On the road, two folded arms and four propeller blades lie along each side of a drone and must not rattle or chafe. One person pushes this holder on from outside and pulls it off by hand. Datum: the outer arm tube's axis.
- Outer tube: 28 mm across. Inner tube: the same, level with it and 61 mm further in on two sides of the drone, 65.5 mm on the other two.
- Hoses: on two sides, an 8 mm spray hose runs along the outer side of each tube, level with it and out to about 24 mm from its axis.
- Blades: all four lie 61 mm above the tubes, from about 50 mm outside the datum to 125 mm inside it on two sides and 136 mm on the other two. Tilted as they are, each takes up to 9 mm of height.
- The holder may stand out no more than 70 mm beyond the datum.
- Load: road jolts only.
- 400 a year.

Soft contact, light jolts and a push-on fit call for foam. The shape is one flat profile, cut from 20 mm sheet, so the only tool is a knife die.

The holder is a comb, 210 mm deep and 125 mm high, open towards the drone. The lower slot is 20 mm high with two round pockets of 27 mm. Each 28 mm tube squeezes along the slot and snaps into its own pocket, so the arms can't knock together. The pockets are 62.5 mm apart; with the tubes 61 or 65.5 mm apart, the foam gives by up to 1.5 mm at each. The slot runs on to 27 mm outside the datum, which leaves room for the outer tube's hose; the inner tube's hose lies between the pockets.

The upper slot, 12 mm high, takes all four blades with their tilt. At its mouth, lips close to a 4 mm gap, which the thin blades push open and which then keeps them in. The back stands 63 mm outside the outer tube's axis and slants in towards the bottom. The lowest prong is 15 mm shorter than the others.

The part in build123d (millimetres):

```python
"""Blade holder."""

from functools import cache
from build123d import *

TUBE_D = 28
HOLDER_LEN, HOLDER_T, HOLDER_Z, HOLDER_R = 210, 20, (-35, 90), 9
HOLDER_TAPER, HOLDER_LIP = (24, 46), (10, 4)  # run and top of the slanted back; length and gap of the lips that close on the blades
HOLDER_SLOTS = ((0, 20, 36), (61, 12, 10))  # middle, height and back: tubes, blades
HOLDER_POCKETS, HOLDER_POCKET_D, HOLDER_SHORT = (63, 125.5), TUBE_D - 1, 15  # each tube snaps into its own; the lowest prong is so much shorter


@cache
def make_blade_holder():
    """A foam comb that is pushed over two tubes and four blades; x = 0 is its back, y is up."""
    with BuildPart() as p:
        with BuildSketch() as s:
            (low, high), (run, knee), (lip, gap) = HOLDER_Z, HOLDER_TAPER, HOLDER_LIP
            short = HOLDER_SHORT - HOLDER_LEN
            Polygon((-HOLDER_LEN, 0), (short, 0), (short, low), (-run, low), (0, knee), (0, high), (-HOLDER_LEN, high), align=None)
            fillet([v for v in s.vertices() if v.Y != 0], HOLDER_R)
            for (middle, height, back), mouth in zip(HOLDER_SLOTS, (-HOLDER_LEN - TUBE_D, lip - HOLDER_LEN)):
                with Locations(((mouth - back) / 2, middle)):
                    SlotOverall(-mouth - back, height, mode=Mode.SUBTRACT)
            with Locations([(-x, 0) for x in HOLDER_POCKETS]):
                Circle(HOLDER_POCKET_D / 2, mode=Mode.SUBTRACT)
            with Locations((-HOLDER_LEN, HOLDER_SLOTS[1][0])):
                Rectangle(4 * lip, gap, mode=Mode.SUBTRACT)
            fillet([v for v in s.vertices() if min(abs(v.X + HOLDER_LEN), abs(v.X - short)) < 0.01 and low + HOLDER_R + 1 < v.Y < high - HOLDER_R - 1], 4)
        extrude(amount=HOLDER_T)
    return p.part


result = make_blade_holder()
```
